We need 36,000 contacts a year that grip the free end of a copper switch knife, 2 mm thick, and lead 20 A continuously to an M5 stud at no more than 4 A/mm². From an M3 screw that comes up through the plastic bed under the contact's centre, the stud is 23 mm away and the knife's pivot 34 mm the other way, 26 mm above the bed; the bed is the floor of a channel 11 mm wide and 0.5 deep, between walls 16.8 mm apart. Some knives have a deep toe, from 27 to 37.5 mm beyond the pivot and reaching 17 mm below it when shut, and these must stay in contact until they have opened 32 degrees, because only then is a current transformer safely shorted.

The timing of the release sets this contact's height. Its throat is narrowest 26.6 mm above the bed, 0.6 mm above the pivot, and there the deep toe comes free at about 32.6 degrees. A higher throat would hold it longer, a lower one would let go too soon.

It is stamped from 1.5 mm phosphor bronze and formed on a multi-slide: two leaves, 10 mm wide, on one floor. The 2 mm throat is its size with the knife in; the tool bends the leaves further inward, so they press on the copper. Their tips flare to a 6 mm mouth that catches the returning knife.

The floor is 5 mm wide between its bends, and the neck to the foot has 5 x 1.5 = 7.5 mm², or 2.7 A/mm². The floor is tapped M3 for the screw from behind. The foot widens to 10 mm, so channel and stud keep the clip in line with the knife.

The model, in CadQuery:

```python
"""Clip."""

from math import cos, radians, sin, tan
import cadquery as cq

CLEAR_M5 = 5.5
STUD_V = 40
POST_V = 17
POLE_W = 10
KNIFE_T = 2
t, gap, throat, lean, flare, tip = 1.5, KNIFE_T, 27, 12, 25, 5


def toward(point, length, angle):
    return point[0] + length * cos(radians(angle)), point[1] + length * sin(radians(angle))


# Root, throat and tip of a leaf's centre line, as sharp corners; its bends have a radius of two thicknesses,
# which puts the narrowest point 0.45 below the throat's corner
a, b = radians(lean), radians(flare)
x = (gap + t) / 2 - 2.5 * t * (tan((a + b) / 2) * sin(a) + cos(a) - 1)
root = (x + (throat - t / 2) * tan(a), t / 2)
end = toward((x, throat), tip, 90 - flare)
floor_width = 2 * (root[0] - 2.5 * t * tan(radians(45 + lean / 2)))
reach = STUD_V - POST_V

# Centres of the bends at the root and the throat
low = (floor_width / 2, 3 * t)
high = toward(toward((x, throat), 2.5 * t * tan((a + b) / 2), lean - 90), 2.5 * t, lean)
low_mid = (lean - 90) / 2
high_mid = 180 + (lean - flare) / 2

# Two leaves on one floor
leaves = (
    cq.Workplane("XZ")
    .lineTo(floor_width / 2, 0)
    .threePointArc(toward(low, 3 * t, low_mid), toward(low, 3 * t, lean))
    .lineTo(*toward(high, 2 * t, 180 + lean))
    .threePointArc(toward(high, 2 * t, high_mid), toward(high, 2 * t, 180 - flare))
    .lineTo(*toward(end, t / 2, -flare))
    .lineTo(*toward(end, t / 2, 180 - flare))
    .lineTo(*toward(high, 3 * t, 180 - flare))
    .threePointArc(toward(high, 3 * t, high_mid), toward(high, 3 * t, 180 + lean))
    .lineTo(*toward(low, 2 * t, lean))
    .threePointArc(toward(low, 2 * t, low_mid), (floor_width / 2, t))
    .lineTo(0, t)
    .close()
    .extrude(POLE_W / 2, both=True)
    .mirror("YZ", union=True)
)

# A foot along y to its fixing hole
neck = cq.Workplane("XY").box(floor_width, reach, t, centered=(True, False, False))
foot = (
    cq.Workplane("XY")
    .box(POLE_W, reach - 2.5, t, centered=(True, False, False))
    .edges("|Z")
    .fillet(1)
    .translate((0, POLE_W / 2 + 2, 0))
)

fixing_hole = cq.Workplane("XY").center(0, reach).circle(CLEAR_M5 / 2).extrude(t)
screw_hole = cq.Workplane("XY").circle(3 / 2).extrude(t)  # M3, for the screw from behind the base

result = leaves.union(neck).union(foot).cut(fixing_hole).cut(screw_hole)
```
